Rain falling into the open neck of a robot's torso must not reach the boards below; a flat sheet lid already closes most of the way, and this part seals its edge. From the lid's top face and the robot's middle, with y forward, two posts of 26 mm stand at x ±102 and two of 16 mm at ±48, all at y 8. M3 button heads stand on the lid at (±78, 8) and (±28, −80), and a 20 mm cable grommet at (0, 18). The two body shells slope inward as they rise; 5 mm above the lid their inside is about 263 mm wide, from y −97 to 65. They also have a cut-out, 270 × 72 mm with 24 mm corners, centred at y −14. Shells come off fore and aft for service. We need 100.

The shells are formed plastic and come off often, so the seal has to follow an uneven edge and spring back. A 6 mm sheet of closed-cell foam does both and doesn't soak up water. It is laser cut flat and stuck to the lid, so no tool is needed.

Its outline equals the shells' inside at 5 mm above the lid. As the shells narrow upward, they press on the top 1 mm of the foam's edge when they close. In the cut-out there is no slope to help, so the foam is 0.5 mm larger there on each side.

The post holes are 25 and 15 mm, 1 mm under the posts, so the foam grips them. Holes of 6.5 mm clear the four screw heads, and a 20 mm hole fits round the cable's grommet.

CAD program (build123d, mm):

```python
"""Neck seal. Closed-cell foam. It closes on both shells and round the four posts. The lid's top face, on which it lies, is at z = 570.55 here."""

import functools
import math
from dataclasses import dataclass, replace
from build123d import *

X, Y, Z = Vector(1, 0, 0), Vector(0, 1, 0), Vector(0, 0, 1)
COUNTERBORE = {2.9: 6.5, 3: 6.5, 4: 7.8, 5: 9.5, 6: 11}
CAP, BUTTON, SUNK, TAPPING = "ISO4762", "ISO7380", "ISO10642", "TAPPING"  # caps 12.9, the others 10.9; every metric thread is set with medium thread locker


@dataclass(frozen=True)
class Screws:
    """Like screws: where their heads bear, the way they point, and the thickness they pass before the thread."""
    kind: str
    d: float
    length: float
    grip: float
    way: Vector
    points: list

    @property
    def name(self):
        words = {CAP: "Cap screw M", BUTTON: "Button screw M", SUNK: "Countersunk screw M", TAPPING: "Tapping screw "}
        return f"{words[self.kind]}{self.d:g}x{self.length:g}"

    def moved(self, place):
        return replace(self, way=heading(place, self.way), points=[spot(place, p) for p in self.points])


def spot(place, point):
    return (place * Pos(Vector(point))).position


def heading(place, way):
    return spot(place, way) - place.position


def grid(xs, ys, zs):
    return [Vector(x, y, z) for x in xs for y in ys for z in zs]


def both(*sizes):
    return [s * size for size in sizes for s in (-1, 1)]


WALL = 2  # covers
DECK = 7.94
TORSO = [  # z, half width, back, front, half width of the flat back and of the flat front
    (124, 136, -105, 100, 96, 50), (145, 145, -105, 100, 108, 52), (196, 154, -105, 100, 118, 56), (270, 171, -105, 100, 120, 62), (320, 190, -105, 100, 118, 66),
    (379, 207, -105, 113, 112, 74), (399, 214, -122, 118, 116, 80), (460, 223, -122, 118, 118, 82), (515, 221, -122, 112, 116, 78), (540, 204, -122, 100, 108, 70),
    (558, 178, -116, 86, 92, 60), (572, 146, -104, 72, 74, 46), (584, 116, -90, 60, 58, 34), (606, 88, -70, 46, 42, 24)]
TORSO_FULLNESS, TORSO_DRAFT = 0.72, 3  # draft at the seam
DECK_Z = (134, 304, 552)
POST_X = 102
POST_D = 26
POST_NOTCH = (270, 72, 24)
POST_NOTCH_Y = -14
POST_SCREWS_TOP = Screws(CAP, 8, 20, DECK, Z, grid(both(POST_X), [8], [DECK_Z[2]]))
NECK_X = 48
NECK_D = 16
NECK_SCREWS = Screws(CAP, 6, 20, DECK, Z, grid(both(NECK_X), [8], [DECK_Z[2]]))
LID_STANDOFF, LID_SHEET, NECK_SEAL, SEAL_SQUEEZE = 10, 0.61, 6, 1  # the lid that shuts the torso's top, and the foam on it
LID_Z = DECK_Z[2] + DECK + LID_STANDOFF + LID_SHEET
LID_SCREWS = Screws(BUTTON, 3, 6, LID_SHEET, -Z, grid(both(78), [8], [LID_Z]) + grid(both(28), [-80], [LID_Z]))
CAMERA_LEAD = Vector(0, 18, LID_Z)
LID_GROMMET = 20
FOOTED = (Align.CENTER, Align.CENTER, Align.MIN)
CUT = Mode.SUBTRACT


def at_z(z):
    return Plane.XY.offset(z)


def rods(points, way, d, length, mode=Mode.ADD):
    with Locations(*[Plane(p, z_dir=way) for p in points]):
        Cylinder(d / 2, length, align=FOOTED, mode=mode)


def holes(points, way, d, depth):
    rods(points, way, d, depth, CUT)


def section(z, x0, x1, y0, y1, fullness, flat0, flat1, mid, draft=0):
    """A closed curve at height z. Fullness 0.55 is an ellipse, 1 nearly a rectangle; back and front may have a flat of that half width."""
    x, half, edges = (x0 + x1) / 2, (x1 - x0) / 2, []
    for s, y, flat in ((1, y1, flat1), (-1, y0, flat0)):
        crown = [(x + s * flat, y, z), (x - s * flat, y, z)] if flat else [(x, y, z)]
        rise, run = Y * 3 * fullness * (y - mid), X * -3 * s * fullness * (half - flat)
        points = [Vector(p) for p in ((x + s * half, mid, z), *crown, (x - s * half, mid, z))]
        edges.append(Edge.make_spline(points, [rise.rotate(Axis.Z, draft), *[run] * len(crown), -rise.rotate(Axis.Z, -draft)], parameters=list(range(len(points))), scale=False))
    return Wire(edges)


def even(rows, step):
    """Rows at even steps, on curves that pass through the given ones and never overshoot them."""
    steps = [math.hypot(b[0] - a[0], max(abs(v - u) for u, v in zip(a[1:5], b[1:5]))) for a, b in zip(rows, rows[1:])]
    rates = [[(v - u) / h for u, v in zip(a, b)] for a, b, h in zip(rows, rows[1:], steps)]
    slopes = [rates[0], *([2 * p * q / (p + q) if p * q > 0 else 0 for p, q in zip(a, b)] for a, b in zip(rates, rates[1:])), rates[-1]]
    out, count = [], max(round(sum(steps) / step), 8)
    for i in range(count + 1):
        s, k = i * sum(steps) / count, 0
        while k < len(steps) - 1 and s > steps[k]:
            s, k = s - steps[k], k + 1
        t, h = s / steps[k], steps[k]
        out.append([(1 + 2 * t) * (1 - t) ** 2 * a + t * (1 - t) ** 2 * h * p + t * t * (3 - 2 * t) * b + t * t * (t - 1) * h * q for a, b, p, q in zip(rows[k], rows[k + 1], slopes[k], slopes[k + 1])])
    return out


def sculpted(rows, wall=0, step=12, plane=Plane.XY):
    """A smooth solid through rows (z, x0, x1, y0, y1, fullness, flat back, flat front, widest y, draft), or the room that lies a wall inside it."""
    rows = even([r if len(r) > 6 else (*r, 0, 0, (r[3] + r[4]) / 2) for r in rows], step)
    sections = []
    for k, row in enumerate(rows):
        a, b = rows[max(k - 1, 0)], rows[min(k + 1, len(rows) - 1)]
        sides = [row[i] + wall * math.hypot(1, (b[i] - a[i]) / (b[0] - a[0])) * (1 if i % 2 else -1) for i in range(1, 5)]
        past = 0.05 * wall * ((k == len(rows) - 1) - (k == 0))
        sections.append(plane * section(row[0] + past, *sides, *row[5:]))
    return Solid.make_loft(sections)


@functools.cache
def torso_body(wall=0):
    return sculpted([(z, -w, w, back, front, TORSO_FULLNESS, a, b, 0, TORSO_DRAFT) for z, w, back, front, a, b in TORSO], wall, 8)


def neck_outline(z, more):
    """The shells' inside where their slope presses on the seal's edge, and the notch for the posts, larger by so much."""
    level = LID_Z + NECK_SEAL - SEAL_SQUEEZE
    inside = torso_body(WALL).split(at_z(level), Keep.TOP).faces().sort_by(Axis.Z)[0]
    with BuildSketch(at_z(z)) as sketch:
        add(Pos(0, 0, -level) * inside)
        with Locations((0, POST_NOTCH_Y)):
            RectangleRounded(POST_NOTCH[0] + 2 * more, POST_NOTCH[1] + 2 * more, POST_NOTCH[2] + more)
        for screws, d in ((POST_SCREWS_TOP, POST_D), (NECK_SCREWS, NECK_D)):
            with Locations(*[(p.X, p.Y) for p in screws.points]):
                Circle(d / 2 - more, mode=CUT)
    return sketch.sketch


with BuildPart() as seal:
    extrude(neck_outline(LID_Z, SEAL_SQUEEZE / 2), NECK_SEAL, Z)
    holes(LID_SCREWS.points, Z, COUNTERBORE[LID_SCREWS.d], NECK_SEAL)
    holes([CAMERA_LEAD], Z, LID_GROMMET, NECK_SEAL)

result = seal.part
```
